On a ball screw's journal a lock nut has to clamp two bearing inner rings, but the thread begins some way beyond them. This part carries the clamping force across. Distances are from the journal's shoulder.

- Journal 10 mm, plain up to 21 mm; thread M10 × 0.75 from 21 to 30.5 mm.
- Inner rings end at 18 mm and are 16.4 mm across; seals and outer rings beyond that stand still.
- Lock nut 7.6 mm long, with a seating face 15 mm across. All of it must stay on the thread.
- It turns at 3,000 rpm, with 810 N of thrust on top of the clamping.
- No copper or zinc alloys.
- 3,000 pieces yearly.

The spacer must be longer than 3 mm, or the nut would run out of thread before it clamps. It must be shorter than 4.9 mm, or the nut would overhang the thread's end. At 4 mm the nut starts 1 mm into the thread and ends 0.9 mm before it stops.

The outside is 16 mm: wider than the nut's 15 mm face, yet inside the 16.4 mm inner ring, so it touches nothing that stands still. The bore is 10.1 mm, which slides over the journal and the thread.

It is turned from stainless 303 bar, parted off and faced parallel, since a wedge here would tilt the nut and bend the journal. All four edges have 0.3 mm chamfers, which keep burrs out of the clamped faces.

The model, in OpenSCAD:

```openscad
// Spacer. x runs from its face on the inner rings, 18 mm from the journal's shoulder, toward the lock nut.

$fn = 96;

spacer_d = 16;
spacer_bore = 10.1;
spacer_l = 4;
spacer_edge = 0.3;

// A round body about x from its outline [x, diameter].
module turned(outline) {
    rotate([0, 90, 0])
        rotate_extrude()
            polygon([for (p = outline) [p[1] / 2, p[0]]]);
}

module spacer() {
    turned([
        [0, spacer_bore + 2 * spacer_edge],
        [0, spacer_d - 2 * spacer_edge],
        [spacer_edge, spacer_d],
        [spacer_l - spacer_edge, spacer_d],
        [spacer_l, spacer_d - 2 * spacer_edge],
        [spacer_l, spacer_bore + 2 * spacer_edge],
        [spacer_l - spacer_edge, spacer_bore],
        [spacer_edge, spacer_bore]
    ]);
}

spacer();
```
